Design the frame of a robot's wrist, 300 a year. From the wrist centre, x runs backward and y along the tilt axis. A tilt body, 76 mm wide and 69 in radius, is held at both ends; a 10 mm pin at x 54 stops it. At +y sits its reducer (spigot 69.96, flange 90 seated at y 54, eight M4 on 80), at −y a bearing, 100 across, from y −45 to −55. Two motors, 60 square and 116 long, hang on slotted plates at y ±66 (M5 at ±19, ±39), with shafts at x 190 (+y) and 257.5 (−y). Opposite the latter, a plug plate has M4 at ±30, ±40. Covers seat at y ±77, M5 screws 63 off centre. The rear plate, at x 306, has eight M5 on a 57.5 grid and two 6 mm dowels. Users want four M5 threads on top. Bending stays below 360 N m.

Two cheeks and a hollow box in one piece suit a sand casting. A356 keeps the arm's end light, and one core with prints at both sides and the rear forms the inside. Walls are 8 mm, the rear wall 11.

The frame is 154 mm wide and 144 high, rounded about the tilt axis. The gap between the cheeks is 79 mm at mid-height and widens by draft, so the tilt body has at least 1.5 mm on each side. The gap runs back to x 150.

Motor plates and plug plate sit on ledges 10 mm thick, milled 11 mm below the cover faces. The motors face opposite ways and overlap across the box, which keeps it narrow. Large side windows let them in, and a 90 mm port in the rear passes the cables.

The reducer's seat locates the tilt body. The bearing's seat is 0.5 mm deeper than it needs, so its outer ring can slide. Two raised pads carry the users' threads.

The part in build123d (millimetres):

```python
"""Fork."""

import functools
import math
from typing import NamedTuple
from build123d import *

PITCH = {3: 0.5, 4: 0.7, 5: 0.8, 6: 1, 8: 1.25, 10: 1.5, 12: 1.75}
DRILL_POINT = 140
LEAD_IN = 0.6  # at bores, pilots and shaft ends
TIGHT = 0.03  # the seat of a key or a pressed pin is this much under it
FLOAT = 0.5
DOWEL_SLOT = (2, 0.02, 1)  # a slot is so much longer, wider and deeper than the dowel's end that it takes
DRAFT = 1
STOCK = 2.5  # on the machined faces of castings
SHEET = 3
X, Y, Z = Vector(1, 0, 0), Vector(0, 1, 0), Vector(0, 0, 1)


class Bolts(NamedTuple):
    """A set of screws: their places on the joint face, the way to their heads, thread, clamped thickness, length, what lies under the heads, and the pitch if it is fine."""
    at: list
    way: Vector
    d: int
    grip: float
    length: float
    kind: str = "ISO4762"
    washer: float = 0
    fine: float = 0

    def on(self, place):
        return self._replace(at=[moved(place, p) for p in self.at], way=turned_by(place, self.way))

    @property
    def pitch(self):
        return self.fine or PITCH[self.d]

    @property
    def thread_depth(self):
        return math.ceil(self.length - self.grip - self.washer + 2 * self.pitch)

    @property
    def drill_depth(self):
        return self.thread_depth + math.ceil(2.5 * self.pitch)

    @property
    def seats(self):
        return [standing(Vector(p) + self.way * (self.grip + self.washer), self.way) for p in self.at]


class Bore(NamedTuple):
    """A stepped bore: the middle of its mouth, the way out of it, (diameter, depth from the mouth) of each step, and their lead-in."""
    at: tuple
    way: Vector
    steps: list
    lead: float = LEAD_IN

    def on(self, place):
        return self._replace(at=moved(place, self.at), way=turned_by(place, self.way))


class Dowel(NamedTuple):
    """A dowel pin, half on each side of a joint face; it is pressed into the piece that "way" points out of."""
    at: tuple
    way: Vector
    d: float
    length: int

    def on(self, place):
        return self._replace(at=moved(place, self.at), way=turned_by(place, self.way))

    @property
    def mate(self):
        return self._replace(way=-self.way)

    @property
    def undersize(self):
        return self._replace(d=self.d - TIGHT)

    @property
    def depth(self):
        return self.length / 2 + 3

    @property
    def slot_depth(self):
        return self.length / 2 + DOWEL_SLOT[2]

    @property
    def seat(self):
        return standing(Vector(self.at) - self.way * self.length / 2, self.way)


class Mark(NamedTuple):
    """A zero notch in a rim: a frame on the face whose x points at it, the radius of its floor and its length. At zero a gauge blade drops into the notches on both sides of the joint."""
    place: Location
    radius: float
    long: float = 4


def moved(place, point):
    return (place * Pos(Vector(point))).position


def turned_by(place, way):
    return moved(place, way) - place.position


def standing(point, way):
    return Plane(origin=point, z_dir=way).location


def polar(r, angle, z=0):
    return Vector(r * math.cos(math.radians(angle)), r * math.sin(math.radians(angle)), z)


def circle_of(count, diameter, z, start=0):
    return [polar(diameter / 2, start + 360 * k / count, z) for k in range(count)]


def across(x=0, y=0, z=0, way=1):
    """The frame of a horizontal axis: its z runs along y."""
    return Plane((x, y, z), x_dir=X, z_dir=Y * way).location


J5 = across()
J5_BACK = across(way=-1)
MARK_WIDE = 3
MARK_RUN = 12
PLATE_THICK = 5
PLATE_SLOTS = [(i * 19, j * 39) for i in (-1, 1) for j in (-1, 1)]
FORK_HIGH = 72
FORK_SIDE = 77
FORK_GAP = 40
FORK_CROTCH = 150
FORK_END = 306
FORK_WALL = 8
FORK_REAR_WALL = 11
PADS, PAD_HOLE_Y, TOP_PAD = (182, 258), 36, (102, 24, 3)
PAD_HOLES = Bolts([(x, j * PAD_HOLE_Y, FORK_HIGH + TOP_PAD[2]) for x in PADS for j in (-1, 1)], Z, 5, 0, 7)
PLATE_GRID = 57.5
WRIST_BOLTS = Bolts([(FORK_END, i * PLATE_GRID, j * PLATE_GRID) for i in (-1, 0, 1) for j in (-1, 0, 1) if i or j], X, 5, 6, 16)
WRIST_DOWELS = [Dowel((FORK_END, j * PLATE_GRID, j * 29), X, 6, 12) for j in (-1, 1)]
FORK_PORT = 90
J5_CENTRES, J6_CENTRES, LEDGE, LEDGE_THICK, LEDGE_WINDOW = 190, 257.5, 66, 10, 33  # belts of 500 and 635
J5_MOTOR, J6_MOTOR = J5 * Pos(J5_CENTRES, 0, LEDGE), J5_BACK * Pos(J6_CENTRES, 0, LEDGE)
WRIST_PLATE_BOLTS = Bolts([(x, y, 0) for x, y in PLATE_SLOTS], Z, 5, PLATE_THICK, 14)
LEDGE_SEAT = (72, 100)
PLUG_PLACE = J5 * Pos(J6_CENTRES, 0, LEDGE)
PLUG_NOTCH = (50, 114)
PLUG_PLATE_BOLTS = Bolts([(i * 30, j * 40, 0) for i in (-1, 1) for j in (-1, 1)], Z, 4, SHEET, 12)
SIDE_PLACES = [across(0, j * FORK_SIDE, 0, j) for j in (-1, 1)]
SIDE_BOLTS = Bolts([Vector(x, j * 63, 0) for x in (57, 222, 294) for j in (-1, 1)] + [polar(63, a) for a in (120, 180, 240)], Z, 5, 5, 14)
J5_SPIGOT = 70
J5_FLANGE = 90
J5_SEAT = 54
J5_FLANGE_END = 66
J5_BORE = Bore((0, 0, FORK_SIDE), Z, [(J5_FLANGE + 2, FORK_SIDE - J5_SEAT), (J5_SPIGOT, FORK_SIDE - FORK_GAP + 1)]).on(J5)
J5_CASE_BOLTS = Bolts(circle_of(8, 80, J5_SEAT, 22.5), Z, 4, J5_FLANGE_END - J5_SEAT, 20)
J5_BEARING, J5_BEARING_AT = (80, 100, 10), 45  # 6816
J5_BEARING_BORE = Bore((0, 0, FORK_SIDE), Z, [(J5_BEARING[1], FORK_SIDE - J5_BEARING_AT + FLOAT), (94, FORK_SIDE - FORK_GAP + 1)]).on(J5_BACK)
TILT = 69
TILT_SIDE = 38
TILT_POCKET = (46, 62, 8)  # from radius, to radius, half its web
J5_STOP_RADIUS = sum(TILT_POCKET[:2]) / 2
J5_PIN = (10, 50)
J5_MARKS = [Mark(Plane((0, FORK_GAP + 9, FORK_HIGH), x_dir=-Y, z_dir=Z).location, 0, 1.5), Mark(J5 * Pos(0, 0, TILT_SIDE) * Rot(0, 0, -90), TILT - 2.5)]  # fork, tilt body


def outline(points):
    """A polygon; a third number rounds that corner."""
    with BuildSketch() as sketch:
        flat = [p[:2] for p in points]
        clockwise = sum((b[0] - a[0]) * (b[1] + a[1]) for a, b in zip(flat, flat[1:] + flat[:1])) > 0
        Polygon(*(flat[::-1] if clockwise else flat), align=None)
        for x, y, radius in (p for p in points if len(p) > 2):
            fillet(sketch.vertices().sort_by_distance((x, y, 0))[0], radius)
    return sketch.sketch


def oblong(size, radius=0, at=(0, 0)):
    with BuildSketch() as sketch, Locations(at):
        RectangleRounded(*size, radius) if radius else Rectangle(*size)
    return sketch.sketch


def slot(size, at=(0, 0), angle=0):
    with BuildSketch() as sketch, Locations(at):
        SlotOverall(*size, rotation=angle)
    return sketch.sketch


def discs(diameter, places=((0, 0),)):
    with BuildSketch() as sketch, Locations(*[tuple(p)[:2] for p in places]):
        Circle(diameter / 2)
    return sketch.sketch


def spin(profile, place=Location(), mode=Mode.ADD):
    """Revolves an (r, z) profile about the z axis of a frame."""
    revolve((place * Plane.XZ.location * outline(profile)).faces(), Axis.Z.located(place), mode=mode)


def draw(sketch, start, end, place=Location(), draft=0, mode=Mode.ADD):
    """Extrudes a sketch along the z axis of a frame; with draft it narrows toward its end."""
    faces = [face if end > start else -face for face in (place * Pos(0, 0, start) * sketch).faces()]
    extrude(Sketch(faces), abs(end - start), taper=draft, mode=mode)


def rounded(sketch, start, end, radius, place=Location(), draft=0, mode=Mode.ADD):
    """The same, with the edges at its end rounded."""
    with BuildPart(mode=Mode.PRIVATE) as prism:
        draw(sketch, start, end, draft=draft)
        fillet(prism.edges().group_by(Axis.Z)[-1 if end > start else 0], radius)
    add(place * prism.part, mode=mode)


def cut(sketch, start, end, place=Location(), draft=0):
    draw(sketch, start, end, place, draft, Mode.SUBTRACT)


def hole_tool(profile):
    with BuildPart(mode=Mode.PRIVATE) as tool:
        spin(profile)
    return tool.part


def holes(places, profile):
    tool = hole_tool(profile)
    with Locations(*places):
        add(tool, mode=Mode.SUBTRACT)


def point_of(d):
    return d / 2 / math.tan(math.radians(DRILL_POINT / 2))


def tapped(bolts, through=0):
    """The threads for a set of screws: blind, or through a wall of that thickness."""
    r, core = bolts.d / 2, bolts.d - bolts.pitch
    floor = [(r, -bolts.thread_depth), (core / 2, -bolts.thread_depth), (core / 2, -bolts.drill_depth), (0, -bolts.drill_depth - point_of(core))]
    holes([standing(p, bolts.way) for p in bolts.at], [(0, 1), (r, 1), *([(r, -through), (0, -through)] if through else floor)])


def reamed(dowel):
    r, core = dowel.d / 2, (round(dowel.d) - 0.2) / 2
    holes([standing(dowel.at, dowel.way)], [(0, 0), (r, 0), (r, -dowel.depth + 1), (core, -dowel.depth + 1), (core, -dowel.depth), (0, -dowel.depth - point_of(2 * core))])


def marked(mark):
    cut(slot((MARK_RUN, MARK_WIDE), (mark.radius + MARK_RUN / 2, 0)), 0, -mark.long, mark.place)


def bored(bore):
    profile, top = [(0, 0)], 0
    for d, depth in bore.steps:
        profile += [(d / 2 + bore.lead, -top), (d / 2, -top - bore.lead), (d / 2, -depth)]
        top = depth
    spin(profile + [(0, -top)], standing(bore.at, bore.way), Mode.SUBTRACT)


def fork_side_view(end, inset=0, corner=0):
    with BuildSketch() as sketch:
        high = FORK_HIGH - inset
        Circle(high)
        with Locations((0, 0)):
            Rectangle(end - inset, 2 * high, align=(Align.MIN, Align.CENTER))
        if corner:
            fillet(sketch.vertices().group_by(Axis.X)[-1], corner)
    return sketch.sketch


@functools.cache
def fork_skin():
    upright = across(way=-1)
    with BuildPart() as skin:
        draw(fork_side_view(FORK_END + STOCK), -FORK_SIDE - STOCK, FORK_SIDE + STOCK, upright)
        for end in (-FORK_HIGH - 1, FORK_HIGH + 1):
            cut(oblong((2 * FORK_CROTCH, 2 * FORK_GAP - 1), 5), 0, end, draft=-DRAFT)
        for x in PADS:
            draw(slot(TOP_PAD[:2], (x, 0), 90), FORK_HIGH, FORK_HIGH + TOP_PAD[2] + 1.5, draft=15)
        fillet([edge for edge in skin.edges().filter_by_position(Axis.Z, FORK_HIGH - 0.01, FORK_HIGH + 0.01) if any(abs(edge.center().X - x) < TOP_PAD[1] for x in PADS) and abs(edge.center().Y) < TOP_PAD[0] / 2 + 1], 3.5)
    return skin.part


@functools.cache
def fork_room():
    upright, high = across(way=-1), FORK_HIGH - FORK_WALL
    start, end = FORK_CROTCH + FORK_WALL, FORK_END - FORK_REAR_WALL
    with BuildPart() as room:
        for j in (-1, 1):
            rounded(oblong((end - start, 2 * high), 6, ((start + end) / 2, 0)), 0, j * (LEDGE - LEDGE_THICK), 3, upright)
        draw(oblong((end - start, 2 * LEDGE_WINDOW), 3, ((start + end) / 2, 0)), -FORK_SIDE - 5, FORK_SIDE + 5, upright)
        for j, motor_x in ((1, J6_CENTRES), (-1, J5_CENTRES)):
            draw(oblong((end - start, 2 * high - 20), 8, ((start + end) / 2, 0)), j * (LEDGE + STOCK), j * (FORK_SIDE + 5), upright)
            draw(oblong((20, 40), 5, (motor_x, LEDGE_WINDOW - 9)), 0, j * FORK_SIDE, upright)
            rounded(oblong((FORK_CROTCH - 68, 2 * high - 12), 14, (FORK_CROTCH / 2 + 30, 0)), j * (FORK_SIDE + 5), j * (FORK_GAP + FORK_WALL + 1), 4, upright)
            draw(discs(J5_SPIGOT - 2 * STOCK if j < 0 else J5_BEARING_BORE.steps[1][0] - 2 * STOCK), j * (FORK_GAP - 3), j * (FORK_SIDE + 5), upright)
        draw(oblong(PLUG_NOTCH, 5), -LEDGE, FORK_SIDE - LEDGE, PLUG_PLACE)
        cut(discs(16, PAD_HOLES.at), high - 5, high)
        draw(discs(FORK_PORT), end - 1, FORK_END + 10, Plane.YZ.location)
    return room.part


with BuildPart() as fork:
    add(fork_skin())
    add(fork_room(), mode=Mode.SUBTRACT)
    split(bisect_by=Plane.YZ.offset(FORK_END), keep=Keep.BOTTOM)
    split(bisect_by=Plane.XY.offset(FORK_HIGH + TOP_PAD[2]), keep=Keep.BOTTOM)
    for place in SIDE_PLACES:
        cut(oblong((800, 200)), 0, 10, place)
        tapped(SIDE_BOLTS.on(place))
    for seat, bolts in ((J5_MOTOR, WRIST_PLATE_BOLTS), (J6_MOTOR, WRIST_PLATE_BOLTS), (PLUG_PLACE, PLUG_PLATE_BOLTS)):
        cut(oblong(LEDGE_SEAT, 6), 0, FORK_SIDE - LEDGE, seat)
        tapped(bolts.on(seat), through=LEDGE_THICK)
    bored(J5_BORE)
    bored(J5_BEARING_BORE)
    tapped(J5_CASE_BOLTS.on(J5), through=J5_SEAT - FORK_GAP + 1)
    tapped(WRIST_BOLTS)
    for dowel in WRIST_DOWELS:
        reamed(dowel)
    tapped(PAD_HOLES)
    cut(discs(J5_PIN[0] - TIGHT, [(J5_STOP_RADIUS, 0)]), FORK_GAP - 2, FORK_SIDE, J5)
    marked(J5_MARKS[0])

result = fork.part
```
